After switching on, a wire cutter finds its open position with a slotted optical sensor. This flag turns with the cutter's shaft and interrupts the beam. Radii count from the shaft's axis.

- Sensor: a slot 5 mm wide, open toward the shaft, from radius 21.7 to 29.3 mm.
- Signal: the beam meets the flag's edge with the cutter open, stays shaded through the whole 130° stroke, and is clear when the cutter opens further.
- Hub: 32 mm in diameter on a 17 mm shaft, with its face 0.5 mm off the slot's middle. It has two M3 threads 24.5 mm apart, and a set screw at 90° to their line.
- Access: in the open position that set screw must stand 45° from the beam, on the clear side, where a key passes the sensor.
- Speed: up to 1,000° a second, reversing.
- Dusty room, behind covers.
- 500 a year.

All the flag has to offer is one clean edge and enough shade after it. A flat piece of 1 mm DC01 does that, laser-cut in one pass, tumbled and blackened.

The shading sector covers 140°: the 130° stroke and 10° to spare, so the beam can't reopen at the end of the stroke. Its radius is 27 mm. That reaches 5.3 mm into the sensor's slot and stays 2.3 mm off the floor. At 1 mm thick, on the hub's face, the flag runs in the slot's middle with 2 mm free on either side.

The rest is a disc of 32 mm, the size of the hub, which passes 5.7 mm below the sensor.

Two 3.4 mm holes take the M3 screws, and a 17.5 mm hole clears the shaft, so the hub alone centres on it. The holes lie on a line at 45° to the flag's edge. That puts the hub's set screw 45° to the clear side of the beam, where the key reaches it.

CAD program (OpenSCAD, mm):

```openscad
// Home flag. The sector's edge lies on +x, in the sensor's beam when the blades are open; it shades the beam through the whole stroke.

$fn = 96;
eps = 0.01;

SIDES = [1, -1];  // the two screw holes, either way from the hub's set screw
CRANK_SWING = 130;
FLAG_R = 27;
FLAG_T = 1;
FLAG_HUB = 32;
FLAG_SCREW_R = 12.25;
FLAG_HUB_TURN = -45;  // a key reaches the hub's set screw past the sensor
CLEAR_M3 = 3.4;

function polar(r, angle) = [r * cos(angle), r * sin(angle)];

// Holes along z between two levels.
module bore(points, d, z0, z1) {
    for (p = points)
        translate([p[0], p[1], min(z0, z1) - eps])
            cylinder(d = d, h = abs(z1 - z0) + 2 * eps);
}

module flag() {
    difference() {
        linear_extrude(FLAG_T) {
            intersection() {
                circle(FLAG_R);
                polygon([[0, 0], for (a = [0, 70, CRANK_SWING + 10]) polar(2 * FLAG_R, a)]);
            }
            circle(d = FLAG_HUB);
        }
        bore([[0, 0]], 17.5, 0, FLAG_T);
        bore([for (s = SIDES) polar(FLAG_SCREW_R, FLAG_HUB_TURN + s * 90)], CLEAR_M3, 0, FLAG_T);
    }
}

flag();
```
